We need the seat that a sprung castor hangs from, under a driverless pallet truck. There are two per truck, mirror images left and right, so 300 a year.

Datum is the castor's swivel axis, x outward and y rearward. The seat bridges two upright steel chassis plates, with faces at x = -73 and x = +104. The castor's top plate is 100 across by 80, with four M8 screws on 80 x 60. They come from below through a shim pack and reach 12 mm past the seat's underside. A steel skirt slides on from the front. Its inner face is at x = 101 and it ends at y = -13.

Take 3 kN upward when the castor bottoms, with the wheel trailing 40 mm off the axis in any direction. Indoors, dusty.

The seat is a short bridge between two plates, so a flat piece of S235, laser-cut and welded at both ends, does the job. It is 177 long, 100 wide and 10 thick.

With 3 kN at the axis the bending moment is 3,000 x 73 x 104/177 = 129 N m. The 40 mm trail can add 70. Over 100 x 10 that gives about 119 MPa, half the yield stress.

Ten millimetres also gives the M8 threads 1.25 diameters, so the castor screws straight into the plate with no nuts to reach from above. The threads are cut after welding.

The outer front corner is cut back to x = 98 at y = -10 and leans in to 84 at the front edge. The skirt therefore has 17 mm of room as it starts past the shelf and 4 at the end. Being flat, the same piece turned over serves the other side.

The model, in build123d:

```python
"""Castor shelf."""

from build123d import *

HALF_W = 390
COVER_T = 2
WALL_T = 6
INNER_X = HALF_W - COVER_T - WALL_T  # inside of the side walls
SKIRT_END = 252
BASE_T = 10
FORK_X = 195  # from the truck's centre line to the middle of the inner chassis plate, the cheek
CHEEK_T = 20
CASTOR_X = 278
CASTOR_Y = 265
CASTOR_BOLTS = (80, 60)
SIDES = (-1, 1)


def outline(*corners):
    """A face inside corners (x, y) or (x, y, radius)."""
    with BuildSketch() as sketch:
        Polygon(*[corner[:2] for corner in corners], align=None)
        for x, y, radius in (corner for corner in corners if len(corner) == 3):
            fillet(sketch.vertices().sort_by_distance((x, y))[0], radius)
    return sketch.sketch


def holes(d, *points):
    """Round holes in the sketch in hand."""
    with Locations(*points):
        Circle(d / 2, mode=Mode.SUBTRACT)


def grid(middle, pitch):
    """The corners of a rectangle about middle."""
    return [(middle[0] + i * pitch[0] / 2, middle[1] + k * pitch[1] / 2) for i in SIDES for k in SIDES]


inner, outer = FORK_X + CHEEK_T / 2 - CASTOR_X, INNER_X - CASTOR_X
notch = SKIRT_END + 3 - CASTOR_Y
with BuildPart() as shelf:
    with BuildSketch():
        add(outline((inner, -50), (outer - 20, -50), (outer - 6, notch), (outer, notch), (outer, 50), (inner, 50)))
        holes(8, *grid((0, 0), CASTOR_BOLTS))  # M8
    extrude(amount=BASE_T / 2, both=True)

result = shelf.part
```
